- Closes the underside of a drone's front arm hinge and steadies the lower end of its pin. Left and right hinges mirror each other.
- Datum: pin axis, on the bracket's underside; x outward, y aft, in mm.
- Pin: 3 mm, hardened, reaching 2.5 below the bracket, with a 0.3 chamfer at its end. It is pressed in the bracket and brings 82 N sideways. The cover must come off it by hand.
- M2 screw hole in the bracket at (-4.1, -7.9).
- Two M2.5 screws arrive from above at (-14, ±6), ending 2.8 below the bracket. Each pulls up to 220 N and needs its thread here.
- The arm turns on this plate, on a 7 mm PTFE washer round the pin. The hinge's spring presses it down with up to 149 N.
- Bracket's underside: x -7.5 to 7.3; y -18.5 to 13.5 at the body and -15.8 to 7.5 at the outside; with a tongue 17.2 wide inward to x -18.
- 6,000 a year, seen from outside, in all weather.

A flat plate does everything asked here. Every hole goes right through, so one shape turned over serves both sides, and all 6,000 are the same part. It is cut by laser from 5052 sheet, then drilled, reamed and tapped.

The two M2.5 screws set the thickness. At 3 mm the plate gives them their full 2.8 mm, six turns of thread, and no separate nuts are needed. The pin reaches 2.5 mm into the plate, of which its chamfer and the hole's 0.2 mm countersink leave 2.0 mm to bear. Its 82 N over 3 x 2.0 mm is 14 MPa, which soft aluminium carries easily.

The spring's 149 N bends the plate. Held by the tongue's screws alone, 14 mm away, it would see 2.1 N m, which is 114 MPa across the two threaded holes. 5052-H32 yields at about 190 MPa.

The pin's hole is reamed to 3.01 mm for a slip fit and countersunk on one face. A 2.2 mm hole takes the M2 screw, which holds the plate before the hinge is on the aircraft. Until then it bears the spring alone, 8.9 mm from the pin, and the plate levers on its edge 8.1 mm beyond the screw. That pulls the screw with 149 x 17.0 / 8.1 = 313 N, about half of the 640 N that an M2 screw of class 4.8 carries. The outline follows the bracket's tongue and foot, but leaves out the foot's flared ends beside the body. Its outer corners are rounded to 1.5 mm.

The part in CadQuery (millimetres):

```python
"""Front hinge cover, drawn for the left side about the pin's axis.

z = 0 is its outer face, and the face at z = 3 lies on the bracket's underside. The right side takes it turned over.
"""

import cadquery as cq

SIDES = (1, -1)
HALF = 35.5
PIVOT_X = 43
PIN_D = 3
ENDS = {
    "front": dict(y=-80, plate=3, screw=(38.9, -87.9)),
}
TONGUE_X = 25
TONGUE_HALF = 8.6
TONGUE_SCREW_X = 29
TONGUE_SCREW_Y = 6


def cover_plan(end):
    """A hinge cover's outline about its pin: the bracket's foot and tongue."""
    e = ENDS[end]
    plan = [(HALF, -95.3), (50.3, -95.8), (50.3, -72.5), (HALF, -69)]
    tongue = [(HALF, TONGUE_HALF), (TONGUE_X, TONGUE_HALF), (TONGUE_X, -TONGUE_HALF), (HALF, -TONGUE_HALF)]
    return [(x - PIVOT_X, y - e["y"]) for x, y in plan] + [(x - PIVOT_X, y) for x, y in tongue]


def cover_holes(blank, end):
    """The cover is pushed over the pin and held by a screw of its own, so a hinge is whole off the aircraft and opens without harm."""
    e = ENDS[end]
    return (
        blank.faces(">Z").workplane(origin=(0, 0, 0))
        .cskHole(PIN_D + 0.01, PIN_D + 0.4, 90)
        .pushPoints([(e["screw"][0] - PIVOT_X, e["screw"][1] - e["y"])])
        .hole(2.2)
        .pushPoints([(TONGUE_SCREW_X - PIVOT_X, s * TONGUE_SCREW_Y) for s in SIDES])
        .hole(2.5)
    )


blank = (
    cq.Workplane("XY")
    .polyline(cover_plan("front")).close()
    .extrude(ENDS["front"]["plate"])
    .edges("|Z and (<X or >X)").fillet(1.5)
)

result = cover_holes(blank, "front")
```
